The last gear of a toy car's drive turns the rear axle. It must be fixed to the axle and also pass on its side load.

Datum: the axle collar's face, z away from it (mm).
- Collar: 3.2 across. Beyond it the axle has a seat 1.6 across, 1.75 over straight knurls, to z 2.1, then tapers to 1.5.
- Driving pinion: 10 teeth, module 0.3, 20 degrees, shift +0.35, 5.7 between centres, teeth from z 0.7 to 3.2. It floats 0.15 either way, and so does the axle.
- Reduction: 2.8.
- A fixed stop of acetal, 4 across, stands at z 2.65. The collar may push the gear against it with 50 N.
- Room: 4.7 radius.
- Torque: 4 mN m when twisted by hand. Speed: 420 rpm, greased.
- The pinion is PA6.
- 10,000 a year.

A ratio of 2.8 on a 10-tooth pinion means 28 teeth, with a shift of −0.35 to match the pinion's. I mould the gear in acetal, which runs well against PA6. The stop is acetal too, and that pair wears faster, but the gear touches it only under side load, and in grease.

The teeth are 1.5 mm wide and start 1 mm from the collar, behind a 4 mm hub. Nearer to the collar they would run off the pinion's end when both parts float. At 4 mN m they carry 0.95 N.

The bore is 1.58 mm, so the knurl cuts into it and carries the torque. Its lead-in is at the collar end, which meets the knurl first. The gear is 2.5 mm long, which leaves 0.15 mm to the stop. A groove in the end face, from 2 to 3.2 mm radius and 0.4 mm deep, sinks the gate's stub, so only the smooth ring inside it rubs.

The part in FreeCAD (millimetres):

```python
"""Axle gear."""

import FreeCAD as App
import Part
from FreeCAD import Vector
from math import acos, cos, pi, radians, sin, tan

SEAT_D = 1.6
SHAFT_PRESS = 0.02
LEAD_IN = 0.2
MODULE, PRESSURE_ANGLE, SHIFT, BACKLASH = 0.3, 20, 0.35, 0.06
WHEEL_TEETH = 28
WHEEL_ADDENDUM = 1.05
DEDENDUM = 1.3
WHEEL_FACE = 1.5
GEAR_HUB = 1
GEAR_HUB_D = 4
WEB_RING, WEB_SUNK = (2, 3.2), 0.4  # a groove in each wheel's side sinks the gate's stub; the wheel runs on the hub inside it
AXLE_GEAR_L = GEAR_HUB + WHEEL_FACE


def revolved(points):
    """A solid of revolution about z, from its (radius, z) points."""
    corners = [Vector(r, 0, z) for r, z in points]
    half = Part.Face(Part.makePolygon(corners + corners[:1]))
    return half.revolve(Vector(0, 0, 0), Vector(0, 0, 1), 360)


def bore(d, z0, z1, lead=0.3):
    """A bore along z, with a lead-in at z0."""
    r, mouth = d / 2, z0 + (lead if z1 > z0 else -lead)
    return revolved([(0, z0), (r + LEAD_IN, z0), (r, mouth), (r, z1), (0, z1)])


def web_groove(z):
    """The ring that is sunk into a wheel's side at z."""
    (inner, outer), floor = WEB_RING, z - WEB_SUNK
    return revolved([(inner, z), (inner + LEAD_IN, floor), (outer - LEAD_IN, floor), (outer, z)])


def teeth(count, shift, z=0.0):
    """An involute spur gear's outline, a tooth on +x. The wheels give all the backlash, so the pinions keep a land."""
    pitch_r, alpha = MODULE * count / 2, radians(PRESSURE_ANGLE)
    base_r, root_r = pitch_r * cos(alpha), pitch_r + MODULE * (shift - DEDENDUM)
    tip_r = pitch_r + MODULE * (shift + (1 if shift > 0 else WHEEL_ADDENDUM))
    thick = MODULE * (pi / 2 + 2 * shift * tan(alpha)) - (0 if shift > 0 else BACKLASH)

    def half_angle(r):
        roll = acos(min(base_r / r, 1))
        return thick / (2 * pitch_r) + tan(alpha) - alpha - tan(roll) + roll

    def at(r, angle):
        return Vector(r * cos(angle), r * sin(angle), z)

    foot_r, waist_r = root_r + 0.4 * MODULE, (base_r + tip_r) / 2
    outline = []
    for k in range(count):
        middle, step = 2 * pi * k / count, 2 * pi / count
        rising, falling = [
            [at(r, middle + side * half_angle(r)) for r in (foot_r, base_r, waist_r, tip_r)]
            for side in (-1, 1)
        ]
        outline += [
            Part.LineSegment(rising[0], rising[1]),
            Part.Arc(rising[1], rising[2], rising[3]),
            Part.LineSegment(rising[3], falling[3]),
            Part.Arc(falling[3], falling[2], falling[1]),
            Part.LineSegment(falling[1], falling[0]),
            Part.Arc(falling[0], at(root_r, middle + step / 2), at(foot_r, middle + step - half_angle(foot_r))),
        ]
    return Part.Face(Part.Wire([curve.toShape() for curve in outline]))


gear = Part.makeCylinder(GEAR_HUB_D / 2, GEAR_HUB)
wheel = teeth(WHEEL_TEETH, -SHIFT, GEAR_HUB).extrude(Vector(0, 0, WHEEL_FACE))
gear = gear.fuse(wheel).removeSplitter()
gear = gear.cut(web_groove(AXLE_GEAR_L))
gear = gear.cut(bore(SEAT_D - SHAFT_PRESS, 0, AXLE_GEAR_L))

result = gear
Part.show(result)
```
